The landing skids of a cargo drone plug into cross tubes under its belly. Saddles hold each cross tube at two places, two saddles to a place.

1. The tube is 30 mm across and runs level, its axis 18 mm below the belly.
2. Two M6 bolts go up into the belly at each place, 21 mm to either side of the tube's axis.
3. The belly is thin sheet, doubled by a 20 mm wide flange along the line of the bolts.
4. In a hard landing on one skid, a place is pushed up with 2.5 kN and the opposite one pulled down with 0.8 kN.
5. The tube must neither slide nor turn, though it has no holes here.
6. Mud, rain and stones are to be expected.

Annual need: 960.

A plain tube can only be held by grip, so the two saddles of a place form a split clamp. Both are the same piece, one turned over, which halves the number of designs.

Each is a block of 6061-T6, 56 mm wide, with half a 30 mm bore. It reaches 18 mm from the tube's axis, which puts the tube where it must be, with 3 mm of metal over the bore. Each stops 0.5 mm short of the parting plane. The 1 mm gap between them lets the bolts squeeze the tube before the blocks can touch.

Along the tube it is 20 mm, as wide as the belly's flange. The 2.5 kN then press on 30 x 20 mm, only about 4 MPa. The 6.6 mm bolt holes stand as close to the bore as the bolts' places ask. The shape is the same all along the tube, so it is milled from bar.

CAD program (build123d, mm):

```python
"""Skid saddle."""

from build123d import *

CLEAR = {3: 3.4, 4: 4.5, 5: 5.5, 6: 6.6, 8: 9}  # ISO 273 medium
SPLIT = 1
CROSS_D = 30
CLAMP_W = 56
CLAMP_H = 18
CLAMP_T = 20
CLAMP_BOLT = 21
DOWN = (Align.CENTER, Align.CENTER, Align.MAX)
CUT = Mode.SUBTRACT


def above(points, z):
    return [Pos(x, y, z) for x, y in points]


def drill(places, d, depth):
    """A hole down from each place."""
    with Locations(*places):
        Cylinder(d / 2, depth, align=DOWN, mode=CUT)


def outline(points, radii=()):
    """A polygon with a radius at each corner, 0 for none."""
    turn = sum(a[0] * b[1] - b[0] * a[1] for a, b in zip(points, [*points[1:], points[0]]))
    with BuildSketch(mode=Mode.PRIVATE) as shape:
        Polygon(*(points if turn > 0 else points[::-1]), align=None)
        for point, r in zip(points, radii):
            if r:
                fillet(shape.vertices().sort_by_distance((*point, 0))[0], r)
    return shape.sketch


def saddle(bore, wide, high, thick, bolt, hole):
    """Half of a split clamp round the x axis."""
    with BuildSketch(Plane.YZ) as face:
        add(outline([(-wide / 2, SPLIT / 2), (wide / 2, SPLIT / 2), (wide / 2, high), (-wide / 2, high)], [1] * 4))
        Circle(bore / 2, mode=CUT)
    extrude(face.sketch, thick / 2, both=True)
    drill(above([(0, bolt), (0, -bolt)], high), hole, high)


with BuildPart() as half:
    saddle(CROSS_D, CLAMP_W, CLAMP_H, CLAMP_T, CLAMP_BOLT, CLEAR[6])

result = half.part
```
